- Purpose: clamps the outer ring of a motor's front bearing into its hub, so that the shaft cannot be pushed inward.
- Bearing: 72 mm outside diameter. Its end face is the datum and stands 0.3 mm out of the hub.
- Screws: four M4, on an 82 mm circle at 90° spacing. They come through the hub from the far side, where their heads are sealed, and no nut can be reached.
- Load: 490 N of shaft thrust, steady, straight against the part.
- Turning parts: a shaft collar of 37 mm diameter and the bearing's inner ring must run free.
- Room: within 50 mm of the axis, the winding begins 6 mm from the datum; further out, insulators come to 4 mm from it.
- Inside a closed motor, hot and dry.
- Yearly need: 3,000.

With no access for nuts, the threads have to be in this part. A flat ring of C45 steel does the whole job. It is laser cut, drilled and tapped in a jig, and zinc plated.

The ring is 4 mm thick, which gives each M4 a thread as long as its diameter and leaves 2 mm to the winding. The thrust adds only 490 / 4 = 123 N to each screw.

The bore is 65 mm. It covers the outermost 3.5 mm of the bearing's outer ring and stays far from the inner ring and the collar. The outside is 90 mm, which leaves 2 mm of metal beyond the threads.

Because the bearing stands 0.3 mm proud, the flat ring meets it before it can touch the hub. The screws therefore clamp the bearing, and no step has to be machined.

The model, in CadQuery:

```python
"""Bearing retainer."""

import cadquery as cq

ABUTMENT_D = 65
RETAINER_D, RETAINER_T, RETAINER_PCD = 90, 4, 82

retainer = (
    cq.Workplane("XY")
    .circle(RETAINER_D / 2)
    .circle(ABUTMENT_D / 2)
    .extrude(RETAINER_T)
    .faces(">Z")
    .workplane(origin=(0, 0, RETAINER_T))
    .polarArray(RETAINER_PCD / 2, 45, 360, 4)
    .hole(4)
)

result = retainer
```
